- A counterbalance cylinder pulls on a robot's column; this pin is its pivot there.
- It stands out from one side only. Datum: the machined face of the column's iron boss.
- Into the boss: up to 98 mm of depth, bored to suit.
- Out of the boss: a roller bearing of 40 bore and 38 width, whose inner ring sits against the face and must not creep.
- A cap over the outer end holds that ring. It needs two M8 threads, 22 mm apart.
- Load: 30 kN across the pin at the bearing's middle in normal work, 43 kN when hot and fast, never reversing. The cylinder swings through 28 degrees.
- The pin must come out for repair. One an arm, 1,000 a year.

Overhung by half the bearing, 19 mm, the load bends the pin most at the boss's face: 43 x 19 = 817 Nm. At 40 mm diameter that is 817,000 / 6,283 = 130 MPa, which quenched and tempered 42CrMo4 carries easily. The bearing's bore can therefore set the diameter for the whole pin.

The two lengths differ only in fit. The shank, 92 long, is ground to 40.07 and shrunk in by freezing, so it needs no key or nut. The journal, 38 long, is ground to 40.01, tight enough to keep the inner ring from creeping.

The pin is 130 long and ends flush with the ring, so a flat cap keeps it on. The cap rests on the pin's end and doesn't clamp the ring, which may be 0.12 narrower than 38; the journal's fit alone stops creep. Once the boss has been heated, the two M8 threads, 16 deep, also take a puller.

The part in FreeCAD (millimetres):

```python
"""Pivot pin. Its inner end is z = 0; the boss's face is at z = 92, and the journal points up."""

import FreeCAD as App
import Part
from FreeCAD import Vector

COARSE = {3: 0.5, 4: 0.7, 5: 0.8, 6: 1, 8: 1.25, 10: 1.5, 12: 1.75, 16: 2, 20: 2.5}
PIN_D = 40
PIN_LENGTH = 130
EYE_BEARING = (PIN_D, 68, 38)
PIVOT_DEPTH = PIN_LENGTH - EYE_BEARING[2]


def tapped_hole(origin, d, depth):
    """The cutters of a tapped hole that goes down from origin; threads are plain, at their major diameter."""
    down = Vector(0, 0, -1)
    pitch = COARSE[d]
    drill = d - pitch
    drill_depth = depth + 2 * pitch
    return [
        Part.makeCylinder(d / 2, depth, origin, down),
        Part.makeCylinder(drill / 2, drill_depth, origin, down),
        Part.makeCone(drill / 2, 0, 0.3 * drill, origin + down * drill_depth, down),
    ]


PIVOT_SHANK, PIVOT_JOURNAL = PIN_D + 0.07, PIN_D + 0.01  # u6, frozen in; k6
PIN_HOLES = [(0, 11), (0, -11)]  # for the cap, or for a puller

shank = Part.makeCylinder(PIVOT_SHANK / 2, PIVOT_DEPTH)
journal = Part.makeCylinder(PIVOT_JOURNAL / 2, PIN_LENGTH - PIVOT_DEPTH, Vector(0, 0, PIVOT_DEPTH))
pin = shank.fuse(journal).removeSplitter()

end_edges = [e for e in pin.Edges
             if abs(e.CenterOfMass.z) < 1e-4 or abs(e.CenterOfMass.z - PIN_LENGTH) < 1e-4]
pin = pin.makeChamfer(1, end_edges)

for x, y in PIN_HOLES:
    for tool in tapped_hole(Vector(x, y, PIN_LENGTH), 8, 16):
        pin = pin.cut(tool)

result = pin.removeSplitter()
Part.show(result)
```
